Until a motor is wired up, its power receptacle needs a cover that keeps dirt and knocks off the thread and pins. The receptacle's round shell is 31.75 mm across and stands 19 mm out from a 38.1 mm square flange, which is the datum; the cap goes on and comes off along the shell's axis, by hand and without tools. It has to stay put in transit, carries no other load and is thrown away or kept by the fitter, with 4,000 needed a year.

A soft cap can hold by its own stretch, so I mould it in TPE over a plain core pin, with no thread to unwind. The bore is 31.45 mm, 0.3 mm under the shell: about 1 percent of stretch, enough to grip the thread's crests and still pull off by hand.

The outside is 34 mm, which gives a wall of about 1.3 mm and stays inside the flange. At 25 mm long, the cap rests on the flange and keeps its end 4.7 mm clear of the shell's rim, so a knock on the end doesn't reach the pins at once. The mouth widens by 0.3 mm all round over its first millimetre and finds the shell easily. The closed end is rounded to 3.5 mm.

The part in CadQuery (millimetres):

```python
"""Connector cap."""

import cadquery as cq

LEAD_IN = 0.5
RECEPTACLE_D = 31.75
PLUG_CAP_D, PLUG_CAP_L, PLUG_CAP_R = 34, 25, 3.5
CAP_GRIP = 0.3


def cap_section(outside, bore, length, edge):
    """A push-on cap with its mouth on z = 0."""
    wall = (outside - bore) / 2
    return (
        cq.Workplane("XZ")
        .moveTo(bore / 2 + 0.3, 0)
        .lineTo(outside / 2, 0)
        .lineTo(outside / 2, length - edge)
        .tangentArcPoint((outside / 2 - edge, length), relative=False)
        .lineTo(0, length)
        .lineTo(0, length - wall)
        .lineTo(outside / 2 - edge, length - wall)
        .tangentArcPoint((bore / 2, length - edge), relative=False)
        .lineTo(bore / 2, 2 * LEAD_IN)
        .close()
    )


cap = cap_section(PLUG_CAP_D, RECEPTACLE_D - CAP_GRIP, PLUG_CAP_L, PLUG_CAP_R).revolve(360, (0, 0), (0, 1))

result = cap
```
